Hold the outer ring of a servo motor's front bearing in its seat, so that the shaft can't shift along its axis under 98 N of thrust either way. The ring is 52 mm across and stands 0.3 mm proud of the aluminium hub round it. The hub offers four M3 threads, 8 mm deep, on a 59 mm circle. A shaft shoulder of 31 mm turns in the middle. From 54 mm diameter outward the winding begins 5 mm behind the ring's face, and a wall of 87 mm bore surrounds it all. 20,000 are needed a year.

With the ring standing 0.3 mm proud, a flat plate touches the ring before the hub, so the screws clamp the bearing and need no shims. A plain washer shape is enough, and I stamp it from 2.66 mm S355 strip, tumble it and plate it with zinc.

The 45 mm bore laps over the bearing ring by 3.5 mm all round and clears the turning shoulder by 7. The outside is 70 mm, which leaves 3.8 mm of metal beyond the 3.4 mm screw holes.

Height is the tight dimension. The plate and a 1.65 mm button head come to 4.3 mm, so 0.7 mm is left to the winding. Thrust is only 25 N a screw, far below what an M3 clamps with.

The model, in CadQuery:

```python
"""Bearing retainer."""

from math import cos, radians, sin
import cadquery as cq

CLEAR = {2: 2.4, 2.5: 2.9, 3: 3.4, 4: 4.5, 5: 5.5}
RETAINER_D = 70
RETAINER_BORE = 45
RETAINER_T = 2.66
RETAINER_CIRCLE = 59


def polar(radius, angle):
    return radius * cos(radians(angle)), radius * sin(radians(angle))


RETAINER_SCREWS = [polar(RETAINER_CIRCLE / 2, 45 + 90 * k) for k in range(4)]

result = (
    cq.Workplane("XY")
    .circle(RETAINER_D / 2)
    .circle(RETAINER_BORE / 2)
    .pushPoints(RETAINER_SCREWS)
    .circle(CLEAR[3] / 2)
    .extrude(RETAINER_T)
)
```
